- Takes 3 A at 48 V from a dock's sprung pin, 8 mm across, each time a robot parks. Two sit side by side, 60 mm between centres.
- It lies under a 3 mm plastic floor whose underside is 25 mm above the ground. The pin presses upward at 20 mm.
- The floor has a 20 mm window over the contact's middle, and a 4.5 mm hole 22 mm ahead of and behind it.
- Through those holes come M4 x 8 screws with 1 mm washers, from above.
- In the window an M4 x 6 screw clamps the lead: ring terminal 0.75 mm, spring washer 0.9 mm.
- Parking is inexact, mostly fore and aft. The floor is mopped.
- 6,000 a year.

The two heights leave 5 mm, and that thickness also suits the screws. The outer ones reach 8 - 1 - 3 = 4 mm into the contact, the middle one 6 - 1.65 = 4.35 mm, so none stands out of the face that meets the pin.

I saw it from 25 x 5 mm flat bar, 60 mm long. The length lies fore and aft, where parking errs, and gives the whole pin 21 mm each way. The width leaves 35 mm of plastic between the two poles.

A sprung pin stands above 20 mm until it is pressed, so it butts against a square end as the robot drives on. I therefore mill a bevel 4 mm high and 5 mm long along the lower edge of both ends, which takes a pin that stands up to 24 mm. That costs travel: the whole pin has 30 - 5 - 4 = 21 mm each way, where square ends leave 26. The bevels start 25 mm from the middle and the outer holes end at 22 + 2 = 24 mm, so the threads stay whole.

Brass C360 conducts well and taps cleanly. All three holes are tapped M4 right through, in one line; the 8 mm pin bridges them. The middle one matters most: the lead's ring is drawn straight onto the metal, with no plastic in the joint that could creep and loosen it. Nickel plating, 5 µm, keeps the face bright on a wet floor.

The model, in CadQuery:

```python
"""Charging contact. The outer screws hold it to the plastic floor. The middle one clamps the lead's ring straight on the brass.

z = 0 is its upper face, against the floor's underside and 25 above the ground; y runs fore and aft.
"""

import cadquery as cq

CONTACT_PITCH = 44

CONTACT = (25, 60, 5)
BEVEL = (5, 4)  # length and height, under both ends: it presses down a pin that stands up to 24 above the ground

(width, length, t), (run, rise) = CONTACT, BEVEL
end = length / 2

contact = (
    cq.Workplane("YZ")
    .polyline([(-end, rise - t), (run - end, -t), (end - run, -t), (end, rise - t), (end, 0), (-end, 0)])
    .close()
    .extrude(width / 2, both=True)
)
holes = (
    cq.Workplane("XY", origin=(0, 0, -t - 1))
    .pushPoints([(0, k * CONTACT_PITCH / 2) for k in (-1, 0, 1)])
    .circle(4 / 2)
    .extrude(t + 2)
)

result = contact.cut(holes)
```
